In front of an exoskeleton's shoulder beam a red disc of 56 mm radius turns with the left arm, its face 13 mm ahead of the beam, and the beam beside it needs a cover that fills the space up to the frame's upright. The arm hangs from a lug on the disc, 70 mm wide and reaching 94 mm from the axis; it points level away from the spine when the arm hangs, and swings 15° down and 90° up. Positions count from the disc's axis, with X along the beam arm, which slopes down at 35° towards the spine, and Y towards its upper edge: three M4 screws pass through the beam at (76, 26), (76, −26) and (144, −26) into threads behind it, and the upright's vertical flank stands 119 mm from the axis, measured level. The outline should continue that of the rear cover, a 68 mm radius narrowing to a half width of 55 mm at X 165. It bears no load but knocks, indoors; two a year.

This is a shallow, irregular tray, and two a year make powder printing in PA12 the plain choice, with 1.4 mm walls and face.

It is 13 mm deep, so its face is flush with the disc's. A concave wall of 60 mm radius follows the disc with a 4 mm gap. Its two tips stop at X 22, outside the sweep of the disc's lug. The other end is cut along a vertical line, 2 mm short of the upright, and so runs at 35° across the piece. Below Y −32 the piece ends square at X 165, as the rear cover does. Top and bottom follow the rear cover's outline, so the two read as one body with the beam between them.

Three 10 mm bosses stand on the beam under the screws. They take the clamping force, which would otherwise bend the thin face. Their 4.5 mm holes let long M4 screws run through cover and beam into the threads behind, so one set of screws holds both covers.

The model, in OpenSCAD:

```openscad
// Housing front left.

$fn = 96;

INNER_X = 290;  // the disc's axis, from the middle of the back
WALL = 1.4;  // printed shells
CLEAR_4 = 4.5;
BOSS_D = 10;
BEAM_SLOPE = 35;
HINGE_X = 188;  // the upright's foot, from the middle of the back too
UPRIGHT_SHAFT = [[-14, 118, 22], [-26, 320, 18], [-26, 404, 18]];  // the upright: middle line outward from HINGE_X, height above its foot, width
HOUSING_R = 68;
HOUSING_END = 165;
HOUSING_END_HALF = 55;
HOUSING_FRONT = 13;
HOUSING_SCREWS = [[76, 26], [76, -26], [144, -26]];
DISC_R = 56;
eps = 0.01;

shaft_top = UPRIGHT_SHAFT[len(UPRIGHT_SHAFT) - 1];
post = INNER_X - HINGE_X - shaft_top[0] - shaft_top[2] / 2 - 2;

function polar(r, degrees) = [r * cos(degrees), r * sin(degrees)];

// The teardrop outline of both covers, with X down the beam.
module housing_plan(inset) {
    r = HOUSING_R - inset;
    half = HOUSING_END_HALF - inset;
    end = HOUSING_END - inset;
    polygon([
        for (a = [84:4:276]) polar(r, a),
        [end, -half],
        [end, half]
    ]);
}

module front_plan(inset) {
    difference() {
        housing_plan(inset);
        circle(DISC_R + 4 + inset, $fn = 240);
        translate([22 + inset - 200, -100])
            square(200);
        // it ends at the upright
        rotate(BEAM_SLOPE)
            translate([post - inset, -200])
                square([100, 400]);
    }
}

module bosses(points, low, high) {
    for (p = points)
        translate([p[0], p[1], low])
            cylinder(d = BOSS_D, h = high - low);
}

difference() {
    union() {
        difference() {
            translate([0, 0, -HOUSING_FRONT])
                linear_extrude(HOUSING_FRONT)
                    front_plan(0);
            translate([0, 0, WALL - HOUSING_FRONT])
                linear_extrude(HOUSING_FRONT - WALL + eps)
                    front_plan(WALL);
        }
        bosses(HOUSING_SCREWS, 1 - HOUSING_FRONT, 0);
    }
    for (p = HOUSING_SCREWS)
        translate([p[0], p[1], -HOUSING_FRONT - eps])
            cylinder(d = CLEAR_4, h = HOUSING_FRONT + 2 * eps);
}
```
